Technicians set a gripper's bus address through a window in its end plate. I need the piece that fills this window round the controls and hides the circuit board. 600 a year.

Datum: window centre, plate's outer face; u and v in the plane, depth inward.
- Plate: 2.5 thick; window 31 (u) x 31.5 (v), corner radius 3.5, its u sides bowed inward by 0.8 at the middle.
- Board face: depth 7.5. It goes in from behind, after this piece.
- Rotary switches at (-10.3, 5.7) and (-10.3, -6.4): knobs 3.8 across, bodies up to depth 4.5.
- DIP switch at (1.5, 2.9): sliders within 3 x 12, body up to depth 4.2.
- Slide switch at (1.1, -7.9): body 9 x 3.6, up to depth 4.
- USB sockets, which pass through to the front: 2.9 x 8 at (9.8, 5.9), 3.9 x 7.7 at (9.4, -5.3).
- Six lamps at v = 11.6, from u = -12.4 at 3.8 pitch.

It must stay put without screws.

Twelve openings in a piece of 33 mm would mean much small milling on every part. One simple mould makes them all at once, so the bezel is moulded in PC-ABS, which also insulates round the live board.

- The front fills the window with 0.15 mm of play and lies 1.5 mm below the plate's face.
- Behind the plate a rim reaches 1.2 mm past the window, so the bezel can't come out forwards.
- Four feet, 3.5 mm long, stand on the board and keep it from falling back. Plate and board trap it without screws.
- The back lies at depth 4, clear of the rotary and DIP bodies and level with the slide switch.
- The USB and slide-switch openings leave 0.4 mm round their parts; the lamp holes are 1.5 mm.
- The mould parts at the back. The rim has 1° of draft and the feet taper from 2 to 1.8 mm. The twelve openings are 2.5 mm deep, and with straight walls they would shrink onto their cores and grip them. So they have 0.5° of draft, which widens them from front to back by 0.02 mm a side. The gate sits on the hidden rim.

The part in CadQuery (millimetres):

```python
"""Service bezel. X and Y run along u and v, with the window's centre at (55.5, 11.3). Z = 0 is the plate's outer face, and depth runs along -Z."""

import cadquery as cq

PLATE_T = 2.5
WINDOW_AT = (55.5, 11.3)
WINDOW_L = 31
WINDOW_W = 31.5
WINDOW_R = 3.5
WAIST_IN, WAIST_R = 0.8, 30  # the window's u sides bow inward by 0.8 at the middle, on a radius of 30
POST_H = 5
BEZEL_DOWN, BEZEL_T, BEZEL_RIM, BEZEL_PLAY, DRAFT = 1.5, 2.5, 1.2, 0.15, 1
BEZEL_FOOT_D = 2
BEZEL_FEET = [(WINDOW_AT[0] + a * 13.5, WINDOW_AT[1] + b * 14.2) for a in (-1, 1) for b in (-1, 1)]
LAMPS, LAMP_D = [(43.1 + 3.8 * k, 22.9) for k in range(6)], 1.5
ROTARIES, DIP_AT, SLIDE_AT, MICRO_AT, MINI_AT = [(45.2, 17), (45.2, 4.9)], (57, 14.2), (56.6, 3.4), (65.3, 17.2), (64.9, 6)
ROTARY_OPENING, OPENING_CHAMFER, BEZEL_R = (7, 6.4), 1.6, 0.4  # the rotary switches' openings have their upper corners chamfered
BEZEL_OPENINGS = [(DIP_AT, 6, 13.2), (SLIDE_AT, 9.8, 4.4), (MICRO_AT, 3.7, 8.8), (MINI_AT, 4.7, 8.5)]
OPENING_DRAFT, OPENING_GROW = 0.5, 0.022  # the openings' draft, and what it adds a side at the back, over BEZEL_T
CONTROL_FACE = -PLATE_T - POST_H


def at_depth(z, at=(0, 0)):
    return cq.Workplane("XY", origin=(at[0], at[1], z))


def rounded(length, width, radius):
    return cq.Sketch().rect(length, width).vertices().fillet(radius).reset()


def cones(z, points, bottom_r, top_r, height):
    cone = cq.Solid.makeCone(bottom_r, top_r, height)
    return at_depth(z).pushPoints(points).eachpoint(lambda loc: cone.moved(loc), useLocalCoordinates=True)


def bezel_openings(grow=0.0):
    rotary = (
        cq.Sketch()
        .rect(ROTARY_OPENING[0] + 2 * grow, ROTARY_OPENING[1] + 2 * grow)
        .vertices(">Y")
        .chamfer(OPENING_CHAMFER)
        .reset()
        .vertices()
        .fillet(BEZEL_R + grow)
        .reset()
    )
    return [*((at, rotary) for at in ROTARIES),
            *((at, rounded(length + 2 * grow, width + 2 * grow, BEZEL_R + grow)) for at, length, width in BEZEL_OPENINGS)]


back = -BEZEL_DOWN - BEZEL_T
bezel = (
    at_depth(back, WINDOW_AT)
    .placeSketch(rounded(WINDOW_L + 2 * BEZEL_RIM, WINDOW_W + 2 * BEZEL_RIM, WINDOW_R))
    .extrude(-PLATE_T - back, taper=DRAFT)
)

waists = (
    at_depth(-PLATE_T, WINDOW_AT)
    .rarray(WINDOW_L + 2 * (WAIST_R - WAIST_IN), 1, 2, 1)
    .circle(WAIST_R + BEZEL_PLAY)
    .extrude(PLATE_T - BEZEL_DOWN)
)
window = (
    at_depth(-PLATE_T, WINDOW_AT)
    .placeSketch(rounded(WINDOW_L - 2 * BEZEL_PLAY, WINDOW_W - 2 * BEZEL_PLAY, WINDOW_R - BEZEL_PLAY))
    .extrude(PLATE_T - BEZEL_DOWN)
    .cut(waists)
)
bezel = bezel.union(window)

for at, opening in bezel_openings(OPENING_GROW):  # widest at the back, where the cores leave
    bezel = bezel.cut(at_depth(back, at).placeSketch(opening).extrude(BEZEL_T, taper=OPENING_DRAFT))
bezel = bezel.cut(cones(back, LAMPS, LAMP_D / 2 + OPENING_GROW, LAMP_D / 2, BEZEL_T))

# they stand on the control board
bezel = bezel.union(cones(CONTROL_FACE, BEZEL_FEET, BEZEL_FOOT_D / 2 - 0.1, BEZEL_FOOT_D / 2, back - CONTROL_FACE))

result = bezel
```
